This gear turns the hip shaft of a toy cat and carries up to 0.22 N m either way. 100,000 a year.

Datum: the shaft's axis, with z = 0 at the gearbox's joint (mm).
- Shaft: steel hexagon, 3.0 across flats, passing right through. The gear must sit on it without play.
- Driving pinion: 10 teeth, module 0.5, 20°, profile shift +0.3, axis 13.0 away, teeth from z = 3.0 to 8.1. Ratio wanted: 4.2 to 1.
- Gearbox: plain 5.6 bores round the shaft in both end walls, whose inner faces are at z = ±8.2 and outer faces at ±10. The walls carry the shaft through this part.
- A neighbouring wheel turns between z = −3.8 and −1.3 and leaves a radius of 3.5 free.
- Next on the shaft: one part begins at z = 11.3, another touches this one at z = −10.2.

The brief wants gear, both bearings and a play-free seat on one shaft. A single acetal moulding gives all three and runs in plain bores with a little grease.

- 42 teeth give 4.2:1. Their shift of −0.3 matches the pinion's +0.3 and keeps the centres at 13.0 mm.
- The teeth are 4.5 mm wide. At 0.22 / 0.0105 = 21 N and a form factor of about 0.35, the root sees 21 / (4.5 × 0.5 × 0.35) = 27 MPa.
- A recess leaves a 1.8 mm web, so the rim doesn't sink in the mould.
- The hub spans z = ±8.1 and so locates the shaft endways. It is 6.2 to 6.5 mm across to the left of the teeth, to pass the neighbouring wheel.
- Journals are 5.4 mm. The right one ends at z = 10.7, short of the next part.
- Only the right 7.2 mm of the bore is a hexagon, 0.08 mm tight. The rest is a round hole that clears the shaft, so the press stroke stays short.

The part in build123d (millimetres):

```python
"""Output gear."""

from math import acos, copysign, cos, degrees, pi, radians, sin, tan
from build123d import *

DRAFT = 1
WELL_DRAFT = 0.7
LEAD_IN = 0.4
GATE_ROOM = 0.6  # free over a gate, whose vestige stands up to 0.5 proud
SHAFT_AF = 3
SHAFT_GRIP = 0.08
SHIFT = 0.3


def polar(origin, reach, angle):
    return (origin[0] + reach * cos(radians(angle)), origin[1] + reach * sin(radians(angle)))


MODULE = 0.5
OUTPUT_TEETH = 42
OUTPUT_Z = (3.5, 8)
CLUTCH_END = 8.1
JOURNAL = 5.4
JOURNAL_END = -10.2
OUTPUT_HUB = 6.2
ARM_Z = (11.3, 13.9)
JOURNAL_TIP = ARM_Z[0] - GATE_ROOM  # the gated end stays clear of the next part on the shaft, which begins at z = 11.3 and is pressed on to depth


class Taper(BasePartObject):
    """A boss or hole along Z with draft: d across at z0, growing toward z1."""

    def __init__(self, d, z0, z1, draft=DRAFT, mode=Mode.ADD):
        along = Plane((0, 0, z0), x_dir=(1, 0, 0), z_dir=(0, 0, z1 - z0))
        grown = d / 2 + abs(z1 - z0) * tan(radians(draft))
        super().__init__(Solid.make_cone(d / 2, grown, abs(z1 - z0), along) if draft else Solid.make_cylinder(d / 2, abs(z1 - z0), along), mode=mode)


class Spigot(BasePartObject):
    """A boss or peg like Taper, with a lead-in at its tip z0."""

    def __init__(self, d, z0, z1, draft=DRAFT):
        way, neck, root = copysign(1, z1 - z0), *(d / 2 + high * tan(radians(draft)) for high in (LEAD_IN, abs(z1 - z0)))
        section = Wire.make_polygon([(0, 0, z0), (neck - LEAD_IN, 0, z0), (neck, 0, z0 + way * LEAD_IN), (root, 0, z1), (0, 0, z1)])
        super().__init__(Solid.revolve(Face(section), 360, Axis.Z))


def rod(d, z0, z1, mode=Mode.ADD):
    return Taper(d, z0, z1, draft=0, mode=mode)


def lead_in(d, mouth, inward):
    """The countersink of a bore."""
    return Taper(d, mouth + inward * LEAD_IN, mouth, 45, Mode.SUBTRACT)


def hexagon(across_flats, turn=0):
    with BuildSketch() as outline:
        RegularPolygon(across_flats / 2, 6, major_radius=False, rotation=turn)
    return outline.sketch


def shaft_bore(mouth, end, turn=0):
    """The hexagon that is pressed on a cross shaft."""
    extrude(Pos(0, 0, mouth) * hexagon(SHAFT_AF - SHAFT_GRIP, turn), abs(end - mouth), dir=(0, 0, end - mouth), mode=Mode.SUBTRACT)
    lead_in(SHAFT_AF - 0.2, mouth, copysign(1, end - mouth))


PRESSURE_ANGLE, BACKLASH = radians(20), 0.16  # backlash in modules, for each pair


def toothed(count, module, shift=0):
    """An involute gear's outline, with a tooth on +X."""
    pitch = module * count / 2
    base, tip, root = pitch * cos(PRESSURE_ANGLE), pitch + module * (0.95 + shift), pitch - module * (1.25 - shift)
    involute = lambda angle: tan(angle) - angle
    half = lambda r: degrees((pi / 2 + 2 * shift * tan(PRESSURE_ANGLE) - BACKLASH / 2) / count + involute(PRESSURE_ANGLE) - involute(acos(min(base / r, 1))))
    low = max(base, root)
    radii, edges = (low, (2 * low + tip) / 3, tip), []
    for k in range(count):
        turn, at = k * 360 / count, lambda r, angle: Vector(polar((0, 0), r, angle))
        up, down = ([at(r, turn + way * half(r)) for r in radii] for way in (-1, 1))
        feet = [at(root, turn - half(low)), at(root, turn + half(low)), at(root, turn + 360 / count - half(low))]
        edges += [Edge.make_three_point_arc(*up), Edge.make_line(up[-1], down[-1]), Edge.make_three_point_arc(*down[::-1]), Edge.make_line(*feet[1:])]
        if root < base:
            edges += [Edge.make_line(feet[0], up[0]), Edge.make_line(down[0], feet[1])]
    return Face(Wire(edges))


def gear(count, module, z0, z1, shift=0):
    return extrude(Pos(0, 0, z0) * toothed(count, module, shift), z1 - z0, dir=(0, 0, 1))


with BuildPart() as output:
    gear(OUTPUT_TEETH, MODULE, *OUTPUT_Z, -SHIFT)
    Taper(MODULE * OUTPUT_TEETH - 4.6, OUTPUT_Z[0] + 1.8, OUTPUT_Z[1], mode=Mode.SUBTRACT)
    Taper(OUTPUT_HUB + 0.4, CLUTCH_END, OUTPUT_Z[0])
    Taper(OUTPUT_HUB, -CLUTCH_END, OUTPUT_Z[0], WELL_DRAFT)
    Spigot(JOURNAL, JOURNAL_TIP, OUTPUT_Z[0], 0)
    rod(JOURNAL, JOURNAL_END, OUTPUT_Z[0])
    Taper(3.6, OUTPUT_Z[0], JOURNAL_END, 0.5, Mode.SUBTRACT)
    shaft_bore(OUTPUT_Z[0], JOURNAL_TIP)

result = output.part
```
